- Ring round the magnets of an outer-rotor motor; it closes their magnetic circuit and is the visible outside.
- Datum: the shoulder of the rotor cap on which it stands. The cap is 42 mm across, with a 39.36 mm spigot that rises at least 2 mm.
- Fourteen magnets, outer radius 19.65 mm and 6.6 mm wide, are glued inside from 2 to 12 mm above the datum.
- The fixed housing, also 42 mm across, begins 13.6 mm above the datum and must never be touched.
- Turns at up to 1,800 rpm, transmits 0.45 N m, and is handled by users indoors.
- 3,000 a year.

The ring must carry flux, so it is mild steel, S235. Turning from tube wastes less than boring out bar.

The bore is 39.4 mm: 0.04 mm over the spigot and 0.05 mm beyond the magnets on each side, both for glue. The outside is flush with its neighbours at 42 mm, which leaves a 1.3 mm wall. That is thin for such strong magnets and will run close to saturation. The ring extends past the magnets at both ends, which gives the flux more section.

At 13.2 mm high it leaves a 0.4 mm running gap to the housing. If the glued spigot took all the peak torque, that would be 0.45 / 0.0197 = 23 N over at least 210 mm², about 0.1 MPa.

A 0.3 mm chamfer in the bore leads in the spigot and magnets; the outer edges are broken by 0.1 mm. The outside is electrocoated black against rust, with the bore masked so that the glue grips bare steel.

CAD program (CadQuery, mm):

```python
"""Rotor sleeve. Steel ring that closes the magnets' flux; z = 0 lies on the cap."""

import cadquery as cq

BODY_D = 42
SLEEVE_H = 13.2
EDGE = 0.1  # broken edge at a seam
LEAD_IN = 0.3
SLEEVE_BORE = 39.4  # bonded on the cap's spigot
R = BODY_D / 2

sleeve = (
    cq.Workplane("XY")
    .circle(R)
    .extrude(SLEEVE_H)
    .edges("%CIRCLE")
    .chamfer(EDGE)
    .faces(">Z")
    .workplane()
    .hole(SLEEVE_BORE)
    .edges(cq.selectors.RadiusNthSelector(0))
    .chamfer(LEAD_IN)
)

result = sleeve
```
